Two antennae on a show figure share one 8 mm cross shaft, which rocks through 30° about once every two seconds. Please design the housing for its bearings.

The shaft's axis is the datum. A 20 mm wide steel beam crosses above it at the shaft's middle, and the beam's flat underside lies 8 mm over the axis; the housing is fixed there. The bearings are two flanged sintered bushes: 12 mm outside, 8 mm long overall, with a flange 16 mm across and 2 mm thick, pressed in from the ends. A lever and a set collar on the shaft have their inner faces 38 mm to either side of the middle, and should run with about 0.2 mm of play at each bush.

Forces are small: some 200 N from the drive rod at a stall, and hands that tug at the antennae. Yearly need 20.

Two separate bearing blocks would have to be lined up on the beam before welding, and would still move. One tube that holds both bushes needs no lining up, so I make it a single piece.

The length follows from the lever and the collar: 2 × (38 − 2 − 0.2) = 71.6 mm. With 16 mm outside it touches the beam's underside with its axis in the right place, and it matches the bushes' flanges. The 12 mm bore leaves 2 mm of wall, plenty for these forces.

It is turned from S235. The heat of the weld sits at the middle and will bow the bore a little, so the tube is first bored to only 11.7 mm, and a 12 H7 reamer goes right through afterwards and cuts both seats in one line. The program draws the reamed bore. For that reason the bore is plain from end to end, without shoulders; the flanges locate the bushes.

The part in OpenSCAD (millimetres):

```openscad
// Antenna tube, drawn upright: the shaft's axis is z, and the origin is at one end, not at the shaft's middle.

$fn = 96;

mini_out = 15;
rod_end_5_w = 8;
thin_nut_5_h = 2.5;
boom = 20;
feeler_tube = 16;
// bush: bore, outside, length, flange and its thickness
feeler_bush = [8, 12, 8, 16, 2];
end_play = 0.2;
feeler_lever_x = boom / 2 + mini_out + 2 * thin_nut_5_h + rod_end_5_w;  // its inner face
feeler_tube_l = 2 * (feeler_lever_x - feeler_bush[4] - end_play);
eps = 0.01;

difference() {
    cylinder(h = feeler_tube_l, d = feeler_tube);
    translate([0, 0, -eps])
        cylinder(h = feeler_tube_l + 2 * eps, d = feeler_bush[1]);
}
```
